A belt drive runs in an open-bottomed box, and this lid closes it against workshop dust and fingers. It comes off only for belt service.

From the box's open face:
- The box's outline is 80 x 158 mm with 2 mm corners; the opening is 62 x 146 mm with 9 mm corners, centred.
- Six M4 threads, 10 mm deep, stand in two rows 70 mm apart, at 65 mm pitch, centred on the outline.
- On the long centre line, 38 mm from one end, a turning washer of 20 mm diameter stands 1 mm out of the opening. Keep 2 mm clear of it.
- No screw head may stand out below.
- The lid carries no drive load.
- At most 12 mm may be added to the box's height.
- 500 a year.

The washer stands 1 mm proud of the box, so a flat plate would foul it. The lid is 8 mm thick, and 9.5 mm with its lip, so I mill it from 12 mm plate of 6061. I hollow the middle to a 4 mm floor, which leaves 3 mm under the washer.

Round the hollow stands a lip 1.5 mm high. It is 0.2 mm smaller than the opening each way, so the lid finds its place before any screw goes in, and dust has to turn a corner. There is no gasket, so how well it keeps dust out must be tested.

The rim keeps its full 8 mm. Counterbores 4.3 mm deep sink the M4 heads and leave 3.7 mm under them, so a 12 mm screw gets 8.3 mm of thread. The lip side is milled first, then the outer face with its holes.

The part in FreeCAD (millimetres):

```python
"""Housing lid. The origin lies on the washer's axis, in the lid's outer face; +z points into the box, whose open face is at z = LID_T."""

import FreeCAD as App
import Part
from FreeCAD import Vector

EDGE = 0.5
CLEAR = {4: 4.5, 5: 5.5, 6: 6.6}
COUNTERBORE = {4: 7.5, 5: 9, 6: 11}
HOUSING_W = 80
HOUSING_L = 158
HOUSING_R = 2
HOUSING_BACK = 38  # from the washer's axis to the box's nearer end, towards +y
HOUSING_Y = HOUSING_BACK - HOUSING_L / 2
POCKET_W = 62
POCKET_L = 146
POCKET_R = 9
LID_T, LID_LIP, LID_LIP_W, LID_PLAY, LID_FLOOR = 8, 1.5, 3, 0.2, 4
LID_SCREW_GRID = (70, 65, 2, 3)  # pitch across, pitch along, counts
SINK_M4 = 4.3


def on_grid(across, along, nx=2, ny=2, y=0):
    return [((i - (nx - 1) / 2) * across, y + (j - (ny - 1) / 2) * along) for i in range(nx) for j in range(ny)]


LID_HOLES = on_grid(*LID_SCREW_GRID, y=HOUSING_Y)


def edges_at(shape, z):
    """The edges whose centres lie at that height."""
    return [e for e in shape.Edges if abs(e.CenterOfMass.z - z) < 1e-3]


def rounded_box(width, length, radius, height, z):
    """A box with rounded upright edges, centred on the housing, with its base at z."""
    box = Part.makeBox(width, length, height, Vector(-width / 2, HOUSING_Y - length / 2, z))
    return box.makeFillet(radius, edges_at(box, z + height / 2))


lid = rounded_box(HOUSING_W, HOUSING_L, HOUSING_R, LID_T, 0)
lid = lid.makeChamfer(EDGE, edges_at(lid, 0))

# the lip that locates it
lip = rounded_box(POCKET_W - LID_PLAY, POCKET_L - LID_PLAY, POCKET_R, LID_LIP, LID_T)
lip = lip.makeChamfer(EDGE, edges_at(lip, LID_T + LID_LIP))
lid = lid.fuse(lip).removeSplitter()

# room for the turning washer
lid = lid.cut(rounded_box(POCKET_W - 2 * LID_LIP_W, POCKET_L - 2 * LID_LIP_W, POCKET_R, LID_T, LID_FLOOR))

for x, y in LID_HOLES:
    lid = lid.cut(Part.makeCylinder(CLEAR[4] / 2, LID_T + LID_LIP, Vector(x, y, 0)))
    lid = lid.cut(Part.makeCylinder(COUNTERBORE[4] / 2, SINK_M4, Vector(x, y, 0)))

result = lid
Part.show(result)
```
